On the robot's wrist, the conduit from the arm ends and its wires part for the gripper. We need the housing over that spot.

It closes onto an 8 mm steel plate with a rubber gasket between. The datum is the wrist pivot, x forward, y up, z outward from the gasket. The plate's outline wraps four circles (x, y, radius): 325, 85, 25; 450, 100, 40; 470, 215, 45; 325, 235, 25. It has M6 threads at 318, 78; 468, 84; 486, 236 and 318, 242. A terminal block stands on it at 405, 198, 94 × 24 mm and 42 mm high.

The conduit's M32 × 1.5 gland enters from above at x = 400, z = 44. Two M20 × 1.5 tool sockets face outward at 358, 165 and 452, 205, and reach 8 mm in from the outer face. IP54; the wrist speeds up at about 1 g. 200 a year.

The gland and sockets want threads in the wall, and the conduit tugs at them as the arm moves. Bent sheet would need welded bosses, so I cast the box in A356 in sand, round one core. It is light, which counts on a wrist.

The walls are 6 mm, four turns of the 1.5 mm threads. At 82 mm deep the box leaves 76 inside: 42 for the terminals, 2 for the sockets' ends and 32 for the wires to bend.

The four screws run down through full-height bosses in the corners. The gasket seals inside them, so water that creeps along a screw stays out of the room. The bosses stand close to the box's rounded outer edge, where at three of them a screw head would overhang the flat. Spot faces 13 mm across and 2 mm deep give each head a full seat. The rim is milled flat for the gasket; apart from the holes and their spot faces, everything else keeps its cast, painted skin.

The gland has a spot face too. The wall there leans by its 1.5° of draft, so on the cast skin the gland's hexagon, 42 mm across flats, would stand off by 1.1 mm at one side and let water to the thread, and the box would miss IP54. The spot face is 50 mm across and square to the thread at y = 257.5, which takes at least 0.6 mm off the skin all round. The gland goes in with a sealing ring under its hexagon, which now presses the ring evenly and shuts the water out. That leaves about 4.7 mm of wall there, a little over three turns, which is enough for a plastic gland.

The part in CadQuery (millimetres):

```python
"""Junction box."""

import math
import cadquery as cq

DRAFT = 1.5
STOCK = 3
CONDUIT_D = 32
SCREW_CLEAR = 6.6
SOCKET_D = 20
BOX_OUTLINE = ((325, 85, 25), (450, 100, 40), (470, 215, 45), (325, 235, 25))
BOX_H = 82
BOX_WALL = 6
BOX_SEAT_D, BOX_SEAT_DEPTH = 13, 2  # spot faces under the box's screws
BOX_SOCKETS = [(358, 165), (452, 205)]
BOX_GLAND = (400, 44)
GLAND_SEAT_D, GLAND_SEAT_DEPTH = 50, 2.5  # spot face for the gland's hexagon and its sealing ring, as the wall leans by its draft


def polar(radius, degrees, centre=(0, 0)):
    return centre[0] + radius * math.cos(math.radians(degrees)), centre[1] + radius * math.sin(math.radians(degrees))


def belt(z, *wheels):
    """The outline, at height z, of a belt laid anticlockwise round wheels (x, y, r)."""
    following = wheels[1:] + wheels[:1]
    turns = [math.degrees(math.atan2(b[1] - a[1], b[0] - a[0]) - math.acos((a[2] - b[2]) / math.dist(a[:2], b[:2]))) for a, b in zip(wheels, following)]
    outline = cq.Workplane("XY", origin=(0, 0, z)).moveTo(*polar(wheels[0][2], turns[-1], wheels[0]))
    for k, (wheel, after) in enumerate(zip(wheels, following)):
        sweep = (turns[k] - turns[k - 1]) % 360
        middle, end = [polar(wheel[2], turns[k - 1] + sweep * share, wheel) for share in (0.5, 1)]
        outline = outline.threePointArc(middle, end).lineTo(*polar(after[2], turns[k], after))
    return outline.close()


def drafted(wheels, start, end, edge=0):
    """A cast pad: the outline at z = start, drawn with draft to z = end, where its edge is rounded."""
    pad = belt(start, *wheels).extrude(end - start, taper=DRAFT)
    if edge:
        pad = pad.faces(">Z" if end > start else "<Z").edges().fillet(edge)
    return pad


BOX_SCREWS = [(318, 78), (468, 84), (486, 236), (318, 242)]
BOX_ROOF = max(y + r for _, y, r in BOX_OUTLINE)


def box_inside():
    return [(x, y, r - BOX_WALL) for x, y, r in BOX_OUTLINE]


def box_bosses():
    outward = [math.degrees(math.atan2(point[1] - corner[1], point[0] - corner[0])) for point, corner in zip(BOX_SCREWS, BOX_OUTLINE)]
    return [((*point, 11), (*polar(22, turn, point), 18)) for point, turn in zip(BOX_SCREWS, outward)]


def box_room():
    """The hollow between the four screw bosses."""
    room = drafted(box_inside(), -STOCK, BOX_H - BOX_WALL, 4)
    for boss in box_bosses():
        room = room.cut(drafted(boss, BOX_H, -2 * STOCK))
    return room


def box_casting():
    return drafted(BOX_OUTLINE, -STOCK, BOX_H, 9).cut(box_room())


# the rim is faced at z = 0
box = box_casting().cut(cq.Workplane("XY").rect(1200, 1200).extrude(-2 * STOCK))

# screws and sockets, from the top
top = cq.Workplane("XY", origin=(0, 0, BOX_H))
box = box.copyWorkplane(top).pushPoints(BOX_SCREWS).cboreHole(SCREW_CLEAR, BOX_SEAT_D, BOX_SEAT_DEPTH)
box = box.copyWorkplane(top).pushPoints(BOX_SOCKETS).hole(SOCKET_D)

# gland, through the +Y wall only
wall = cq.Workplane("ZX", origin=(BOX_GLAND[0], BOX_ROOF, BOX_GLAND[1]))
box = (
    box.copyWorkplane(wall)
    .pushPoints([(0, 0)])
    .cboreHole(CONDUIT_D, GLAND_SEAT_D, GLAND_SEAT_DEPTH, depth=GLAND_SEAT_DEPTH + BOX_WALL + 6)
)

result = box
```
